- Backbone of a pick-and-place module; 300 a year, dry hall.
- Datum: centre of lower edge, back face. Positions are across/up; "out" is from the back.
- Column: M6 at ±133/22.5 and ±133/157.5, with 9 mm sleeves standing 2 mm proud.
- Bearing housing from behind at 0/70: 35.97 mm pilot, 22 long; four M5 on a 52 mm circle at 45°.
- Ball rail 15 x 240 mm, 17 up, base 20 out; six M3 at 40 mm pitch.
- Three cams at 22 out. The outer two slide 20 mm and clamp with T-slot nuts (size 6) at 45 and 146 up. The centre one has M5 at 0/109 and 0/146.
- Cam key: strip 9.97 x 5 mm, 2 proud, 121.5 up; M3 at ±75.
- Adjuster collars: 14 x 4.8 mm, from ±120 outward, 90 up, 25.5 out.
- Side plates at ±142: M6, 11 and 169 up, 11 out.
- Cable holders that snap into a size 6 T-slot, 169 up.
- Guide moment: 9.8 Nm.

Several interfaces are slots running straight across, so the plate is a 180 x 22 mm extrusion in 6063-T6, cut to 284 mm. The die gives the T-slots and three hollow chambers that save mass.

An extruded face is not true enough for rail and cams. Front and back are milled flat, and the cam face, rail seat, keyway and 36 mm bore are cut in one setting, which keeps them true to each other.

The rail seat is 2 mm deep and 16 mm wide; its lower edge is the 15 mm rail's reference. The keyway is 3 mm deep, so the 5 mm strip stands 2 mm proud. Each adjuster collar dips 3.5 mm into a pocket 4 mm deep and 5 mm wide. That holds it endways with 0.2 mm of play and needs no extra bracket.

The bearing housing's M5 threads are 11.5 mm deep and lie outside the chamber that the bore cuts through. The slot mouths are chamfered, so the cable holders snap in easily. The nuts are 10.4 mm wide and can't pass the 6 mm mouths; they slide in from the slots' ends, before the side plates close them.

The part in CadQuery (millimetres):

```python
"""Base plate."""

from math import cos, radians, sin
import cadquery as cq

PITCH = {2: 0.4, 3: 0.5, 4: 0.7, 5: 0.8, 6: 1}
TAP_DRILL = {3: 2.5, 4: 3.3, 5: 4.2, 6: 5}
CLEARANCE = {2: 2.2, 3: 3.4, 4: 4.5, 5: 5.5, 6: 6.6}
LEAD_IN = 0.4
WIDTH, HEIGHT = 320, 180
SIDE_T = 18
SLOT_LIP = 0.5
SIDE_SCREW_OUT = 11
SIDE_SCREW_EDGE = 11
SIDE_TAP = 17
BASE_L, BASE_T, BASE_EDGE = WIDTH - 2 * SIDE_T, 22, 0.8
SLOT = [(3, 0), (3, 2), (5.5, 2), (5.5, 4), (3, 6.5)]  # T-slot 6: half width, depth
HOLDER_SLOT_UP, UPPER_SLOT_UP = 169, 146
LOWER_SLOT_UP = 45
REAR_SLOTS_UP = (34, 146)
CHAMBERS = [(70, 11, 25, 16), (116.5, 8, 44, 10), (32.5, 14, 10, 10)]  # up, out, height, depth
MOUNT_ACROSS, MOUNT_EDGE, MOUNT_CHAMFER = 133, 22.5, 0.6
SLEEVE_SEAT_D, SLEEVE_SEAT_DEPTH = 9, 2  # for 9 mm centring sleeves
STRIP_UP, STRIP_W, STRIP_SINK = 121.5, 10, 3
STRIP_SCREW_ACROSS = 75
Y_STROKE = 144
Y_STROKE_RANGE = (130, 170)
BEND_R = 45
RUN_UP = 125
SHAFT_UP = 70
LEG = Y_STROKE / 2
BEND_ACROSS, BEND_UP = LEG - BEND_R, RUN_UP - BEND_R
CAM_EDGE = 80
CENTRE_SCREWS = [(0, UPPER_SLOT_UP - BEND_UP), (0, 29)]
CAM_SIDE = BEND_ACROSS + CAM_EDGE
ADJUSTER_UP = HEIGHT / 2
SETTING = [stroke / 2 - LEG for stroke in Y_STROKE_RANGE]
ADJUSTER_ACROSS = CAM_SIDE + SETTING[1]
COLLAR_T = 4.8
POCKET_W, POCKET_L, POCKET_DEPTH = 5, 20, 4
PILOT_D = 36
FLANGE_PCD = 52
FLANGE_TAP = 11.5
RAIL_W = 15
GUIDE_UP = 17
RAIL_PITCH = 40
RAIL_HOLES = 6
SEAT_DEPTH, SEAT_L, SEAT_W, SEAT_R, RAIL_TAP = 2, 250, 16, 4.5, 7.5
Y_RAIL_OUT = BASE_T - SEAT_DEPTH
HANDS = (-1, 1)
MOUNT_HOLES = [(h * MOUNT_ACROSS, up) for h in HANDS for up in (MOUNT_EDGE, HEIGHT - MOUNT_EDGE)]
RAIL_SCREWS = [(k - (RAIL_HOLES - 1) / 2) * RAIL_PITCH for k in range(RAIL_HOLES)]
FLANGE_SCREWS = [(FLANGE_PCD / 2 * cos(radians(a)), FLANGE_PCD / 2 * sin(radians(a))) for a in (45, 135, 225, 315)]
SIDE_SCREWS = [h * (HEIGHT / 2 - SIDE_SCREW_EDGE) for h in HANDS]


def tapped(body, plane, points, size, depth):
    """A blind thread, drilled three pitches deeper."""
    return (
        body.copyWorkplane(cq.Workplane(plane))
        .pushPoints(points)
        .cboreHole(TAP_DRILL[size], size, depth, depth + 3 * PITCH[size])
    )


def t_slot(half):
    """A slot's outline, its mouth on the X axis and its depth along +Y."""
    return [*half, *[(-x, y) for x, y in reversed(half)]]


def lipped(half):
    """A slot's half outline with a chamfered mouth."""
    width = half[0][0]
    return [(width + SLOT_LIP, 0), (width, SLOT_LIP), *half[1:]]


def extrusion():
    """The extrusion, with its slots and chambers running along X."""
    body = (
        cq.Workplane("XY")
        .box(BASE_L, HEIGHT, BASE_T, centered=(True, False, False))
        .edges("|X and >Y")
        .chamfer(BASE_EDGE)
    )
    slots = [
        *[(up, BASE_T, 180) for up in (HOLDER_SLOT_UP, UPPER_SLOT_UP, LOWER_SLOT_UP)],
        *[(up, 0, 0) for up in REAR_SLOTS_UP],
        (HEIGHT, SIDE_SCREW_OUT, 90),
    ]
    for up, out, turn in slots:
        body = body.cut(
            cq.Workplane("YZ", origin=(0, up, out))
            .transformed(rotate=(0, 0, turn))
            .polyline(t_slot(lipped(SLOT)))
            .close()
            .extrude(BASE_L / 2, both=True)
        )
    for up, out, height, depth in CHAMBERS:
        body = body.cut(
            cq.Workplane("YZ", origin=(0, up, out))
            .rect(height, depth)
            .extrude(BASE_L / 2, both=True)
            .edges("|X")
            .fillet(3)
        )
    return body


def rail_seat():
    """Its lower edge is the rail's reference."""
    return (
        cq.Workplane("XY", origin=(0, GUIDE_UP - RAIL_W / 2, Y_RAIL_OUT))
        .box(SEAT_L, SEAT_W, SEAT_DEPTH, centered=(True, False, False))
        .edges("|Z")
        .fillet(SEAT_R)
    )


front = cq.Workplane("XY", origin=(0, 0, BASE_T))
rail_plane = cq.Plane(origin=(0, GUIDE_UP, Y_RAIL_OUT), xDir=(1, 0, 0), normal=(0, 0, 1))
flange_plane = cq.Plane(origin=(0, SHAFT_UP, 0), xDir=(1, 0, 0), normal=(0, 0, -1))

part = extrusion()
part = part.cut(front.center(0, STRIP_UP).rect(BASE_L, STRIP_W).extrude(-STRIP_SINK))
part = part.cut(rail_seat())
part = part.cut(  # for the adjusters' collars
    front.pushPoints([(h * (ADJUSTER_ACROSS + COLLAR_T / 2), ADJUSTER_UP) for h in HANDS])
    .slot2D(POCKET_L, POCKET_W, 90)
    .extrude(-POCKET_DEPTH)
)
part = (
    part.copyWorkplane(front)
    .pushPoints(MOUNT_HOLES)
    .cskHole(CLEARANCE[6], CLEARANCE[6] + 2 * MOUNT_CHAMFER, 90)
)
part = (
    part.copyWorkplane(cq.Workplane(flange_plane))
    .pushPoints([(0, 0)])
    .cskHole(PILOT_D, PILOT_D + 2 * LEAD_IN, 90)
)
part = tapped(part, rail_plane, [(x, 0) for x in RAIL_SCREWS], 3, RAIL_TAP)
part = (
    part.copyWorkplane(front)
    .pushPoints([(h * STRIP_SCREW_ACROSS, STRIP_UP) for h in HANDS])
    .hole(3, BASE_T / 2)
)
part = (
    part.copyWorkplane(front)
    .pushPoints([(0, BEND_UP + CENTRE_SCREWS[1][1])])
    .hole(5, BASE_T / 2)
)
part = tapped(part, flange_plane, FLANGE_SCREWS, 5, FLANGE_TAP)
part = part.cut(
    cq.Workplane("XY").pushPoints(MOUNT_HOLES).circle(SLEEVE_SEAT_D / 2).extrude(SLEEVE_SEAT_DEPTH)
)
for h in HANDS:
    side = cq.Plane(origin=(h * BASE_L / 2, HEIGHT / 2, SIDE_SCREW_OUT), xDir=(0, 1, 0), normal=(h, 0, 0))
    part = tapped(part, side, [(up, 0) for up in SIDE_SCREWS], 6, SIDE_TAP)

result = part
```
